We need a seal under the flat cover of a cart's electrics box, against drips and spills. The datum is the cart's centre, with y toward the rear.

The cover runs from y = -430 to 410 and is 360 wide with 30 mm corners. A notch in its front edge narrows from 164 mm to 101 mm at y = -376.5. The gap between cover and rim is 1.4 mm. Round the notch the box has a wall whose top lies 1.7 mm under the cover. In the middle of the notch's back a radio unit, 57 mm wide, takes the wall's place; it lies 1.9 mm under the cover, and its top slopes down into the box. These pass through:

- four 20 mm posts at x = ±166, y = -300 and 270, each on a crossmember level with the rim
- a 56 mm scanner body at (80, 170)
- a cable grommet at (0, -340), whose lower lip is 23.2 mm across
- twelve M3 screws at x = ±126, y = -418.5 and 398.5, and at x = ±170, y = -200, 20, 170 and 325

The cover's own holes are larger than posts and scanner, 21.5 and 60 mm, to allow for welding scatter. It comes off for service. 300 a year.

A strip round the rim would leave open the gaps at the posts and the scanner, where a spill runs first. I therefore use a full sheet in the cover's outline, which covers rim and openings in one piece, with a second layer round the notch.

The material is self-adhesive closed-cell EPDM foam, 2 mm thick. In the 1.4 mm gap it is squeezed by 30 per cent, which takes up an uneven welded rim without heavy screw force. Stuck to the cover, it lifts off with it.

Round the notch the sheet alone would be pressed by only 0.3 mm on the wall and 0.1 mm on the radio unit, so a spill could run in over the unit's top. A strip of the same foam, 1 mm thick and 10 mm wide, is therefore stuck under the sheet along the notch's three edges. Along the notch's edge the two layers are pressed by 1.3 mm on the wall and 1.1 mm on the unit. The strip is cut in one piece, so that no joint lies at the corners, and ends at the front wall, where the gap is 1.4 mm again.

The post holes are 19.5 mm, 0.5 mm under the post, so the foam hugs a post that stands near the middle of the cover's larger hole. A post 0.75 mm off leaves a slit of 0.5 mm, but the crossmember backs the foam all round its foot. Nothing backs it round the scanner: with a hole of 55.5 mm, a scanner 2 mm off would leave a slit of 1.75 mm, open to the box. The scanner hole is therefore 51 mm, and the foam still presses by 0.5 mm on the far side. At the grommet the hole is 26 mm, because the lower lip needs space to spread. The screw holes are 4 mm. Laser cutting suits 300 sheets of this size, which would not repay a large die. The foam must not be PVC or neoprene, which give off hydrogen chloride under the laser.

The part in CadQuery (millimetres):

```python
"""Cover gasket. Seals the box's rim and hugs the posts and the scanner; its edge is the dark seam under the cover."""

import cadquery as cq

SIDES = (-1, 1)
SHEET = 1.5
BOX_W = 360
BOX_R = 30
NOSE_Y, TAIL_Y = -430, 410
GASKET_T = 2
GASKET_HUG = 0.5
SCANNER_HUG = 5  # the scanner may stand 2 off the middle of the cover's hole
STRIP_W, STRIP_T = 10, 1  # second layer round the notch, where the box lies lower
MOUTH_TOP = 164
RECESS_W = 101
RECESS_DEEP = 52  # the notch's depth behind the front wall
TAB_X = 126
TAB_HOLE = 10
END_SCREWS = [(s * TAB_X, y) for y in (NOSE_Y + SHEET + TAB_HOLE, TAIL_Y - SHEET - TAB_HOLE) for s in SIDES]
SIDE_SCREWS = [(s * 170, y) for y in (-200, 20, 170, 325) for s in SIDES]
COVER_HOLE = 4
AXLE_Y = 270  # the drive wheels' axle; the rear posts stand above it
POST_D, POST_X, POST_YS = 20, 166, (-300, AXLE_Y)
POSTS = [(s * POST_X, y) for y in POST_YS for s in SIDES]
COVER_BACK = NOSE_Y + SHEET + RECESS_DEEP
COVER_MOUTH = [(-MOUTH_TOP / 2, NOSE_Y), (MOUTH_TOP / 2, NOSE_Y), (RECESS_W / 2, COVER_BACK), (-RECESS_W / 2, COVER_BACK)]
SCANNER_AT = (80, 170)
SCANNER_D = 56
HARNESS_AT = (0, -340)
HARNESS_HOLE = 22
thickness = GASKET_T
post = POST_D - GASKET_HUG
scanner = SCANNER_D - SCANNER_HUG
harness = HARNESS_HOLE + 4

cover = (
    cq.Workplane("XY")
    .moveTo(0, (NOSE_Y + TAIL_Y) / 2)
    .rect(BOX_W, TAIL_Y - NOSE_Y)
    .extrude(thickness)
    .edges("|Z")
    .fillet(BOX_R)
)
for places, d in ((END_SCREWS + SIDE_SCREWS, COVER_HOLE), (POSTS, post), ([SCANNER_AT], scanner), ([HARNESS_AT], harness)):
    cover = cover.cut(cq.Workplane("XY").pushPoints(places).circle(d / 2).extrude(thickness))

# the strip under the sheet, which ends at the front wall
front = (
    cq.Workplane("XY")
    .box(BOX_W, 2 * STRIP_W, STRIP_T, centered=(True, False, False))
    .translate((0, NOSE_Y + SHEET - 2 * STRIP_W, -STRIP_T))
)
strip = cq.Workplane("XY").polyline(COVER_MOUTH).close().offset2D(STRIP_W).extrude(-STRIP_T).cut(front)

mouth = cq.Workplane("XY").workplane(offset=-STRIP_T).polyline(COVER_MOUTH).close().extrude(STRIP_T + thickness)

result = cover.union(strip).cut(mouth)
```
